Each cheek of a robot's wrist holds a train of three spur gears in oil. This part closes the cheek and carries the middle gear.

Origin: the first gear's axis, on this part's joint face. A 1 mm gasket lies between that face and the cheek.
- Gears 120 mm across stand at x = 0, -114 and -228, from 1 to 21 mm above the face; their end screws reach 29 mm.
- The middle gear runs on a 20 mm pin that this part must hold, from 20 mm above the face outward. Tooth forces put 1.75 kN on it, 9 mm short of that level. It ends at 38 mm, with an M8 thread in that end; round it the gear's outer side is open, 41 mm across and 3 mm deep.
- The cheek's outline is roughly a band round circles of 135 mm radius at x = 0 and 104 mm at x = -212; the cover should be flush with it.
- Threads M6 at radius 128, ±35° and ±100°, and at radius 89, ±130° about x = -212. Two 6 mm pins, 7 mm proud, at (-130, ±99).
- Oil is filled or drained here, M12.
- No sharp edges near guests. 50 a year, two per robot.

The gear train fixes the inside and the cheek fixes the outline, so this is a deep lid with one serious job: keeping the middle gear in mesh. I sand-cast it in A356.

The room inside is 33 mm deep under a 12 mm roof, which clears the end screws. From the roof a thick boss comes down to 20 mm above the joint. It holds the pin in a seat 19 mm deep, a light press fit, and an M8 screw from outside draws the pin home. Joint face, pin seat and the two dowel holes are cut in one holding, because they set the gears' centre distance.

Outside, the cover stands 45 mm high with its edge rounded at 38 mm. Round the third gear its outline has the cheek's radius of 104 mm; with 96 mm it would stand 6 to 9 mm inside the cheek's edge. The gasket's designer is asked for the same outline. The six screws sit in scallops sunk into that edge, 11 mm above the joint, so no flange sticks out. Scallops of 16 mm diameter would break through the cover's side and leave edges as sharp as 35°. So each is a wide one of 60 mm radius, open to the side: its wall meets the outside at 115° or more, and the ledge under the screw has a 1 mm bevel. All outer edges are then filed to a 1 mm round before painting. The shape is symmetrical about the line of gears, and one casting serves both cheeks.

CAD program (CadQuery, mm):

```python
"""Cheek cover."""

import math
import cadquery as cq

CLEARANCE = {6: 6.6, 8: 9}


def sin(angle):
    return math.sin(math.radians(angle))


def cos(angle):
    return math.cos(math.radians(angle))


def polar(radius, angle, centre=(0, 0)):
    return centre[0] + radius * cos(angle), centre[1] + radius * sin(angle)


STOCK = 4
LIGHT_STOCK = 3
DRAFT = 1.5
TIGHT = 0.02
PLUG_THREAD = 12
MODULE = 3
TEETH = 38
GEAR_STEP = MODULE * TEETH
APEX = -2 * GEAR_STEP  # the third gear's axis
CHEEK_R = 135
COVER_OUTLINE, COVER_ROOM = [(0, 0, CHEEK_R), (-212, 0, 104)], [(0, 0, 106), (APEX, 0, 68)]
GEAR_ROOM, COVER_HEIGHT, COVER_EDGE, COVER_SEAT = 33, 45, 38, 11
# a scallop's radius, and how far inward of its screw it reaches; its axis lies outside the cover, so its edges are blunt
SCALLOP_R, SCALLOP_REACH = 60, 7
COVER_SCREWS, COVER_SCALLOPS = ([polar(128 + out, a) for a in (35, -35, 100, -100)] + [polar(89 + out, a, COVER_OUTLINE[1]) for a in (130, -130)]
                                for out in (0, SCALLOP_R - SCALLOP_REACH))
COVER_DOWELS, COVER_DOWEL_D, COVER_DOWEL_DEPTH = [(-130, -99), (-130, 99)], 6, 10
COVER_PLUG = (-30, 0)
IDLER_BOSS = 20
IDLER_BOSS_SECTION = [(0, IDLER_BOSS - LIGHT_STOCK), (18.5, IDLER_BOSS - LIGHT_STOCK), (19, IDLER_BOSS + 4), (28, GEAR_ROOM + 1), (0, GEAR_ROOM + 1)]
IDLER_SEAT_D, IDLER_SEAT_DEPTH, IDLER_SEAT_LEAD_IN = 20 - TIGHT, 19, 0.5


def level(z, x=0):
    return cq.Workplane("XY", origin=(x, 0, z))


def wrap(circles, z, grow=0):
    """The band laid round two circles (u, v, radius) on the X axis, the right one first."""
    right, left = circles
    a = math.degrees(math.acos((left[2] - right[2]) / (right[0] - left[0])))
    r, s = right[2] + grow, left[2] + grow
    return (
        level(z)
        .moveTo(*polar(r, -a, right))
        .threePointArc(polar(r, 0, right), polar(r, a, right))
        .lineTo(*polar(s, a, left))
        .threePointArc(polar(s, 180, left), polar(s, -a, left))
        .close()
    )


def turn(corners, x=0):
    """Revolves a half section of (radius, height) corners about a vertical axis."""
    return cq.Workplane("XZ", origin=(x, 0, 0)).polyline(corners).close().revolve(360, (0, 0), (0, 1))


def cover_outer():
    return (
        wrap(COVER_OUTLINE, -LIGHT_STOCK)
        .extrude(COVER_HEIGHT + LIGHT_STOCK, taper=DRAFT)
        .faces(">Z").edges().fillet(COVER_EDGE)
    )


def cover_core():
    return (
        wrap(COVER_ROOM, -LIGHT_STOCK, 1)
        .extrude(GEAR_ROOM + LIGHT_STOCK, taper=3)
        .faces(">Z").edges().chamfer(5)
        .cut(turn(IDLER_BOSS_SECTION, -GEAR_STEP))
    )


def cover_scallops():
    """The open room over each screw, down to a ledge with a bevelled edge. All outer edges are filed to a 1 mm round before painting."""
    return (
        level(COVER_SEAT - 1.5)
        .pushPoints(COVER_SCALLOPS)
        .circle(SCALLOP_R)
        .extrude(COVER_HEIGHT - COVER_SEAT + 1.5)
        .cut(wrap(COVER_OUTLINE, COVER_SEAT - 1.5).extrude(1.5, taper=45))
    )


r, c = IDLER_SEAT_D / 2, IDLER_SEAT_LEAD_IN
idler_seat = turn([
    (0, IDLER_BOSS),
    (r + c, IDLER_BOSS),
    (r, IDLER_BOSS + c),
    (r, IDLER_BOSS + IDLER_SEAT_DEPTH),
    (0, IDLER_BOSS + IDLER_SEAT_DEPTH),
], -GEAR_STEP)

cover = (
    cover_outer()
    .cut(cover_core())
    .cut(level(0, APEX / 2).circle(300).extrude(-3 * STOCK))
    .cut(level(IDLER_BOSS, -GEAR_STEP).circle(22).extrude(-3 * STOCK))
    .cut(idler_seat)
    .cut(cover_scallops())
)

# to the fork
cover = cover.copyWorkplane(level(COVER_SEAT)).pushPoints(COVER_SCREWS).hole(CLEARANCE[6])

# dowels
r = COVER_DOWEL_D / 2
dowel = turn([(0, 0), (r, 0), (r, COVER_DOWEL_DEPTH), (r / 2, COVER_DOWEL_DEPTH), (0, COVER_DOWEL_DEPTH + 0.3 * r)])
for x, y in COVER_DOWELS:
    cover = cover.cut(dowel.translate((x, y, 0)))

# oil plug
cover = cover.copyWorkplane(level(COVER_HEIGHT)).pushPoints([COVER_PLUG]).cboreHole(PLUG_THREAD, 20, 3)

# idler pin
cover = cover.copyWorkplane(level(COVER_HEIGHT)).pushPoints([(-GEAR_STEP, 0)]).cboreHole(CLEARANCE[8], 16, 1)

result = cover
```
